A 15 kg unmanned aircraft needs the length of body shell that lies between its centre section and its tail boom; two are wanted a year. Measured from the rear joint, the shell runs 150 mm forward. The neighbours' outer sections are rounded ovals, 185 mm wide and 167 mm high at the rear joint, 231 mm wide and 225 mm high at the front one, and the surface must flow smoothly through both. In each joint plane sits a 3 mm ring-shaped former, half its thickness in each neighbour, with its edge 2.65 mm inside the outer surface. A 20 mm tube and several leads pass through the middle. In flight the tail presses up or down with as much as 40 N, 350 mm behind the rear joint. The shell is handled often, outdoors and dry.

The bending moment is largest at the front joint: 40 N x 500 mm = 20 N m. On an oval this size the skin sees well under 1 MPa, so handling sets its thickness, not flight. I use 1.6 mm.

The double-curved shape would need a mould if laminated, which two pieces a year can't repay. Printing PA12 powder gives the shape and the joints in one piece. It is printed standing on end, then filled and painted.

Each end thickens inward to a flange 5 mm long that reaches 11 mm in from the surface. A rebate 1.5 mm deep takes half of the former, and its edge lies 2.5 mm inside the surface, which leaves 0.15 mm for glue. The former thus lines up both shells while the epoxy sets, and the flange gives it a broad face to bond to. The middle stays open for tube and leads.

The model, in build123d:

```python
"""Aft section. x runs forward and z up from the ground; the rear joint lies at x = -440, the front one at x = -290."""

import functools
import math
from bisect import bisect
from itertools import accumulate
from build123d import *

def sin(a):
    return math.sin(math.radians(a))


def cos(a):
    return math.cos(math.radians(a))


def between(a, b, share):
    return a + (b - a) * share


def steps(a, b, count):
    return [between(a, b, k / count) for k in range(count + 1)]


X = Vector(1, 0, 0)
Z = Vector(0, 0, 1)
HULL = [
    (-775, 20, 464, 501, 482, 2.3, 2.0),
    (-740, 33, 448, 505, 479, 2.3, 2.0),
    (-700, 44, 433, 511, 476, 2.4, 2.1),
    (-600, 64, 410, 520, 471, 2.5, 2.2),
    (-500, 82, 387, 532, 467, 2.6, 2.2),
    (-400, 99, 365, 547, 464, 2.7, 2.3),
    (-300, 114, 344, 565, 462, 2.7, 2.3),
    (-200, 126, 325, 583, 460, 2.8, 2.3),
    (-100, 135, 309, 599, 459, 2.9, 2.3),
    (0, 139, 296, 609, 458, 2.9, 2.3),
    (100, 141, 286, 612, 456, 2.9, 2.3),
    (200, 141, 280, 610, 453, 2.9, 2.3),
    (300, 141, 277, 604, 449, 2.8, 2.3),
    (400, 139, 276, 593, 443, 2.7, 2.3),
    (500, 133, 278, 576, 434, 2.6, 2.3),
    (600, 121, 285, 550, 423, 2.4, 2.3),
    (700, 102, 299, 518, 412, 2.3, 2.2),
    (770, 83, 314, 490, 404, 2.2, 2.1),
    (830, 61, 332, 463, 398, 2.1, 2.1),
    (888, 35, 359, 434, 396, 2.0, 2.0),
    (912, 20, 376, 416, 396, 2.0, 2.0),
    (928, 4, 392, 400, 396, 2.0, 2.0),
]
SKIN = 1.6
BOOM_X = -440
AFT_X = -290
FORMER_T = 3
FORMER_INSET = 2.5
FLANGE_T = 5
FLANGE_W = 11


def prism(outline, along):
    return Solid.extrude(Face(outline), along)


def row_at(rows, x):
    """The row at x, on smooth curves through the given rows."""
    k = min(max(bisect([r[0] for r in rows], x) - 1, 0), len(rows) - 2)

    def slope(j, i):
        a, b, c = rows[max(j - 1, 0)], rows[j], rows[min(j + 1, len(rows) - 1)]
        if a is b or b is c:
            return (c[i] - a[i]) / (c[0] - a[0])
        return ((b[i] - a[i]) * (c[0] - b[0]) / (b[0] - a[0]) + (c[i] - b[i]) * (b[0] - a[0]) / (c[0] - b[0])) / (c[0] - a[0])

    h = rows[k + 1][0] - rows[k][0]
    t = (x - rows[k][0]) / h
    return [(1 + 2 * t) * (1 - t) ** 2 * rows[k][i] + t * (1 - t) ** 2 * h * slope(k, i) + t * t * (3 - 2 * t) * rows[k + 1][i] + t * t * (t - 1) * h * slope(k + 1, i) for i in range(1, len(rows[0]))]


def oval(x, half, z0, z1, mid, above=2, below=2, y=0):
    """An outline across X; a fullness of 2 is an ellipse."""
    edges = []
    for way, high, power in ((1, z1 - mid, above), (-1, z0 - mid, below)):
        fine = [(y + way * half * math.copysign(abs(cos(a)) ** (2 / power), cos(a)), mid + high * (sin(a) ** (2 / power) if 0 < a < 180 else 0)) for a in steps(0, 180, 240)]
        run = [0, *accumulate(map(math.dist, fine, fine[1:]))]
        spots = [(bisect(run, s) - 1, s) for s in steps(0, run[-1], 12)[1:-1]]
        points = [Vector(x, *fine[0]), *(between(Vector(x, *fine[i]), Vector(x, *fine[i + 1]), (s - run[i]) / (run[i + 1] - run[i])) for i, s in spots), Vector(x, *fine[-1])]
        edges.append(Edge.make_spline(points, [Z * (s * way * run[-1] / 12) for s in (1, -1)], parameters=list(range(13)), scale=False))
    return Wire(edges)


def hull_row(x, inset=0):
    now, on = row_at(HULL, x), row_at(HULL, x + 1)
    half, z0, z1 = (now[i] + way * inset * math.hypot(1, on[i] - now[i]) for i, way in enumerate((-1, 1, -1)))
    return half, z0, z1, *now[3:]


def hull_outline(x, inset=0):
    return oval(x, *hull_row(x, inset))


@functools.cache
def hull(x0, x1, inset=0):
    return Solid.make_loft([hull_outline(x, inset) for x in steps(x0, x1, max(round((x1 - x0) / 40), 5))])


def former_seat(x, way):
    """A rebate for half of a former, and the opening in the flange behind it."""
    return [prism(hull_outline(x, FORMER_INSET), X * (way * FORMER_T / 2)), prism(hull_outline(x, FLANGE_W), X * (way * (FLANGE_T + 1)))]


def hull_room(x0, x1):
    return hull(x0 + FLANGE_T, x1 - FLANGE_T, SKIN)


with BuildPart() as shell:
    add(hull(BOOM_X, AFT_X))
    add([hull_room(BOOM_X, AFT_X), *former_seat(BOOM_X, 1), *former_seat(AFT_X, -1)], mode=Mode.SUBTRACT)

result = shell.part
```
